This is one of two crossed blades of hand shears that cut a wave in cloth; 50,000 are needed a year, for damp cupboards and repeated sharpening. Taking the pivot axis and this blade's outer face as datum, the partner's edge runs 11 to 12 mm beside the pivot line at a mean height of 5.26 mm, with waves of 18 mm pitch and 3 mm depth from 25 to 96 mm radius, starting with a crest; a bolt with a 6.03 mm seat must be held fast at the pivot, and a spacer lying on the inner face, its side 6.9 mm from the axis, must turn with this blade. Disc springs on the bolt rock the two blades about a ridge on the spacer, which presses the edges together with 55 N at the first crest and 19 N at the tips. A grip starts 35 mm behind the pivot, rises at 22 degrees to the blade line and needs about 30 mm of anchorage; it brings 150 N, 61 mm beyond its front end, while a jammed cut puts 440 N on the edge at 30 mm radius.

The edge must stand well above the plate, but a solid blade would be heavy, so I fold one from 2.66 mm stainless 420 strip and harden it. The flange is turned up 80 degrees round a 1.6 mm inside radius, in two draws with an anneal between.

Its rim starts with a valley to answer the partner's crest. All waves are arcs about the pivot, so they match at any angle. The rim falls away 3 degrees behind the edge, and the leading face is ground at 82 degrees; regrinding that face sharpens the blade. A flat land ahead of the pivot guides the partner before the teeth meet.

Beside the pivot, the flange's inner face passes about 0.3 mm from the spacer and turns it. The 6 mm hole grips the bolt by 0.03 mm.

The shank cranks to about 30 degrees and ends 29 mm inside the grip, with two 3.3 mm holes to key it. At the grip's front it is about 10 mm wide: 150 x 61 / 43 = 213 MPa.

CAD program (FreeCAD, mm):

```python
"""Thumb blade."""

import FreeCAD as App
import Part
from FreeCAD import Vector
from math import atan2, cos, degrees, radians, sin, sqrt, tan

STRIP = 2.66  # stock thickness
GAP = 5.2  # between the two plates
MESH = STRIP + GAP / 2  # height at which the two flanges meet
TIP, TIP_R, CORNER_R = 95, 4.5, 2
BACK = Vector(TIP - 0.5, 3.8), Vector(41, -4), Vector(-15, -11)  # the blunt back, from tip to heel
FOLD_R, FOLD_X, FOLD_Y = 750, 62, 8.2  # the flange rises from a bow with this radius and apex
KNEE = -8  # where that bow ends
BEND_R, BEND_ANGLE, LEG = 1.6, 80, 3.8  # tight for this steel: turned up in two draws with an anneal between
HEEL_H = 4.8  # the low flange behind the pivot
RAMP, LAND, LAND_END = -3, 0, 19.5  # along x; wide open, the flat lands bear on each other and keep the waves in line
LEAD, WAVE = 21, 25  # radii at which the relieved rim and its first wave begin
PITCH, DEPTH, WAVES = 18, 3, 4
WAVE_R = ((PITCH / 4) ** 2 + (DEPTH / 2) ** 2) / DEPTH
EDGE_GAP = 0.02  # closed by the disc springs, which rock the blades about the spacer's ridge
RELIEF = 3  # degrees that the rim falls away behind the edge, so that only the edges touch as the blades flex
BEVEL_ANGLE, BEVEL_OUT = 82, 4.35  # the ground leading face, and its crests' distance from the fold
EDGE_OUT = BEVEL_OUT - DEPTH / 2 / tan(radians(BEVEL_ANGLE))  # the same at the wave's mid-height
EDGE_Y, EDGE_Z = FOLD_Y + EDGE_OUT, MESH - EDGE_GAP / 2
PIVOT_D = 6
THUMB_CRANK = (16, -35)
THUMB_TANG = 46
THUMB_BACK = Vector(-35, 10.5), Vector(-62.5, 17.5)  # corners of the tang
KEY_D = 3.3  # holes that key the handles to the tangs
THUMB_KEYS = (Vector(-42.5, 18), Vector(-53, 22))


def bow(x):
    return FOLD_Y - (x - FOLD_X) ** 2 / (2 * FOLD_R)


def polar(distance, angle):
    return Vector(distance * cos(radians(angle)), distance * sin(radians(angle)))


def fold_line(start, end, run, crank=None):
    """The fold's bow from x = start to end, the crank if there is one, and a straight run."""
    curve = Part.BSplineCurve()
    curve.interpolate([Vector(x, bow(x)) for x in (start, (start + end) / 2, end)])
    edges = [curve.toShape()]
    tangent = edges[0].tangentAt(edges[0].LastParameter)
    heading = degrees(atan2(tangent.y, tangent.x))
    point = Vector(end, bow(end))
    if crank:
        radius, turn = crank
        arc_mid, arc_end = [
            point + polar(2 * radius * sin(radians(abs(angle) / 2)), heading + angle / 2)
            for angle in (turn / 2, turn)
        ]
        edges.append(Part.Arc(point, arc_mid, arc_end).toShape())
        point = arc_end
        heading += turn
    edges.append(Part.LineSegment(point, point + polar(run, heading)).toShape())
    return Part.Wire(edges)


THUMB_FOLD = fold_line(TIP, KNEE, THUMB_TANG, THUMB_CRANK)
BEVEL_PATH = fold_line(TIP + 2, WAVE, WAVE)  # runs out beside the pivot
WAVE_PLANE = App.Placement(
    Vector(0, 0, EDGE_Z - EDGE_Y * tan(radians(RELIEF))),
    App.Rotation(Vector(1, 0, 0), 90 + RELIEF),
)


def across(fold):
    """The upright plane at a fold's start, with x pointing out over the flange."""
    edge = fold.Edges[0]
    tangent = edge.tangentAt(edge.FirstParameter)
    up = Vector(0, 0, 1)
    return App.Placement(edge.valueAt(edge.FirstParameter), App.Rotation(tangent.cross(up), up, tangent * -1))


def wave_point(radius, height):
    """Raised where the edge bows inward, so that its mean line stays level on the relieved rim."""
    return Vector(radius, height + (FOLD_Y - bow(sqrt(radius**2 - EDGE_Y**2))) * tan(radians(RELIEF)))


def lead_in(lead, points, first):
    """Start, middle and end of the arc that rounds the lead into the first wave."""
    along = (points[0] - lead).normalize()
    side = Vector(-along.y, along.x) * first
    circle = Part.Circle(*points[:3])
    to_arc = circle.Center - (lead + side * WAVE_R)
    run = to_arc.dot(along) - sqrt((circle.Radius + WAVE_R) ** 2 - to_arc.dot(side) ** 2)
    start = lead + along * run
    center = start + side * WAVE_R
    to_end = (circle.Center - center).normalize()
    return start, center + (to_end - side).normalize() * WAVE_R, center + to_end * WAVE_R


def wave_profile(first):
    """The space above the waves as radius and height, to half a wave past the tip; first is 1 to begin with a crest, -1 with a valley."""
    points = [wave_point(WAVE + k * PITCH / 4, first * DEPTH / 2 * sin(radians(90 * k))) for k in range(4 * WAVES + 3)]
    lead, end = wave_point(LEAD, 0), points[-1]
    round_start, round_mid, round_end = lead_in(lead, points, first)
    edges = [
        Part.LineSegment(lead, round_start).toShape(),
        Part.Arc(round_start, round_mid, round_end).toShape(),
    ]
    start = round_end
    for k in range(0, len(points) - 1, 2):
        edges.append(Part.Arc(start, points[k + 1], points[k + 2]).toShape())
        start = points[k + 2]
    rise = Vector(0, GAP)
    edges += Part.makePolygon([end, end + rise, lead + rise, lead]).Edges
    profile = Part.Face(Part.Wire(edges))
    profile.Placement = WAVE_PLANE
    return profile


THUMB_WAVE = wave_profile(-1)


def bend_point(radius, angle):
    """A point of the bend's section, at this angle from its start."""
    return Vector(radius * sin(radians(angle)), STRIP + BEND_R - radius * cos(radians(angle)))


def blade(fold, wave, back, keys):
    tang_end = fold.Edges[-1].valueAt(fold.Edges[-1].LastParameter)
    corners = (BACK[2], *back)

    outline = [
        *fold.Edges,
        *Part.makePolygon([tang_end, *reversed(corners)]).Edges,
        Part.Arc(*reversed(BACK)).toShape(),
        Part.LineSegment(BACK[0], Vector(TIP, bow(TIP))).toShape(),
    ]
    body = Part.Face(Part.Wire(outline)).extrude(Vector(0, 0, STRIP))
    for p, radius in ((BACK[0], TIP_R), *((p, CORNER_R) for p in corners)):
        middle = p + Vector(0, 0, STRIP / 2)
        edge = min(body.Edges, key=lambda e: e.CenterOfMass.distanceToPoint(middle))
        body = body.makeFillet(radius, [edge])
    body = body.cut(Part.makeCylinder(PIVOT_D / 2, STRIP))
    for p in keys:
        body = body.cut(Part.makeCylinder(KEY_D / 2, STRIP, p))

    outer_end = bend_point(BEND_R + STRIP, BEND_ANGLE)
    outer_top = outer_end + polar(LEG, BEND_ANGLE)
    inner_top = outer_top + polar(STRIP, BEND_ANGLE + 90)
    inner_end = inner_top + polar(LEG, BEND_ANGLE + 180)
    section = Part.Wire([
        Part.Arc(Vector(0, 0), bend_point(BEND_R + STRIP, BEND_ANGLE / 2), outer_end).toShape(),
        *Part.makePolygon([outer_end, outer_top, inner_top, inner_end]).Edges,
        Part.Arc(inner_end, bend_point(BEND_R, BEND_ANGLE / 2), Vector(0, STRIP)).toShape(),
        Part.LineSegment(Vector(0, STRIP), Vector(0, 0)).toShape(),
    ])
    section.Placement = across(fold)
    flange = fold.makePipeShell([section], True)

    # heel, ramp and land
    land_points = [(-TIP, HEEL_H), (RAMP, HEEL_H), (LAND, EDGE_Z), (LAND_END, EDGE_Z), (LAND_END, 2 * MESH), (-TIP, 2 * MESH), (-TIP, HEEL_H)]
    land = Part.Face(Part.makePolygon([Vector(x, -TIP, z) for x, z in land_points])).extrude(Vector(0, 2 * TIP, 0))

    # waves, in arcs about the pivot
    waves = wave.revolve(WAVE_PLANE.Base, WAVE_PLANE.Rotation.multVec(Vector(0, 1, 0)), 60)

    # bevel of the cutting edge
    section = Part.makePolygon([
        Vector(-2 * DEPTH, -STRIP),
        Vector(2 * DEPTH, -STRIP),
        Vector(2 * DEPTH, 0),
        Vector(-2 * DEPTH, 0),
        Vector(-2 * DEPTH, -STRIP),
    ])
    section.Placement = across(BEVEL_PATH) * App.Placement(
        Vector(BEVEL_OUT, MESH + DEPTH / 2, 0), App.Rotation(Vector(0, 0, 1), BEVEL_ANGLE)
    )
    bevel = BEVEL_PATH.makePipeShell([section], True)

    return body.fuse(flange).cut(land).cut(waves).cut(bevel).removeSplitter()


def make_thumb_blade():
    return blade(THUMB_FOLD, THUMB_WAVE, THUMB_BACK, THUMB_KEYS)


result = make_thumb_blade()
Part.show(result)
```
